Two moulded polypropylene discs have to become one rotor, and your part joins them round a fixed 19 mm post. Heights are from the lower disc's bottom face.

The lower socket opens upward at 18.5 mm and has its floor at 2 mm. The upper one opens downward at 153 mm, with its floor at 178 mm. Both taper 1 in 20 on the diameter: 23.63 mm at the lower mouth, 23.86 mm at the upper. Each has a key 3.8 mm wide, from 10.15 mm radius out to the socket wall. The lower key reaches up to 9 mm, the upper down to 167 mm, both on the same side.

Both joints are made and parted by hand. Scatter and creep can seat a joint 3 mm deeper. The torque is 180 N mm, and a hand may lean on the upper disc with 20 N, 89 mm out. Bleach and 121 °C steam; 20,000 a year.

The joints set the shape: a straight tube with a matching taper at each end. I saw it from extruded polypropylene, 24 mm outside with a 2 mm wall, so it expands with the discs. The 20 mm bore clears the post by 0.5 mm all round.

At 166 mm long it sits 13.5 mm deep in the lower socket and 18 mm in the upper. That leaves 3 mm to the lower floor and 7 mm to the upper, so a loose or crept joint can still be pushed tighter. The tapers are 0.045 mm over the sockets and start with a 0.3 mm chamfer.

Each end has one notch, 4 mm wide and 9 mm deep with a round bottom. The keys enter by 4 mm, and the straight part leaves them 3 mm more. If a taper slips, 180 N mm puts about 16 N on a key's flank, or 3 MPa. Both notches are milled in one set-up, which keeps them in line with the keys.

The model, in OpenSCAD:

```openscad
// Sleeve. z = 0 is its lower end, 5 mm above the lower disc's bottom face.

$fn = 96;

EDGE = 0.3;
TAPER = 1 / 20;  // on the diameter
TAPER_L = 20;
DRAW = 3;  // room for a tube to go deeper, which takes up scatter and creep
KEY_L = 4;
NOTCH_W = 4;
NOTCH_L = KEY_L + DRAW + NOTCH_W / 2;
SLEEVE_D = 24;
SLEEVE_L = 166;
SLEEVE_BORE = 20;

// The radius of a tube's taper, z from its end.
function taper_r(d, z) = (d - (TAPER_L - z) * TAPER) / 2;

// The chamfered, tapered end of a tube as [r, z].
function spigot(d) = [
    [taper_r(d, EDGE) - EDGE, 0],
    [taper_r(d, EDGE), EDGE],
    [d / 2, TAPER_L]
];

module notch() {
    rotate([90, 0, 90])
        linear_extrude(height = SLEEVE_D)
            hull()
                for (s = [-1, 1])
                    translate([0, s * (NOTCH_L - NOTCH_W / 2)])
                        circle(d = NOTCH_W);
}

module sleeve() {
    bore = SLEEVE_BORE / 2;
    end = spigot(SLEEVE_D);
    difference() {
        rotate_extrude()
            polygon(concat(
                [[bore, 0]],
                end,
                [for (i = [len(end) - 1 : -1 : 0]) [end[i][0], SLEEVE_L - end[i][1]]],
                [[bore, SLEEVE_L]]
            ));
        // One notch in each end, in line
        for (z = [0, SLEEVE_L])
            translate([0, 0, z])
                notch();
    }
}

sleeve();
```
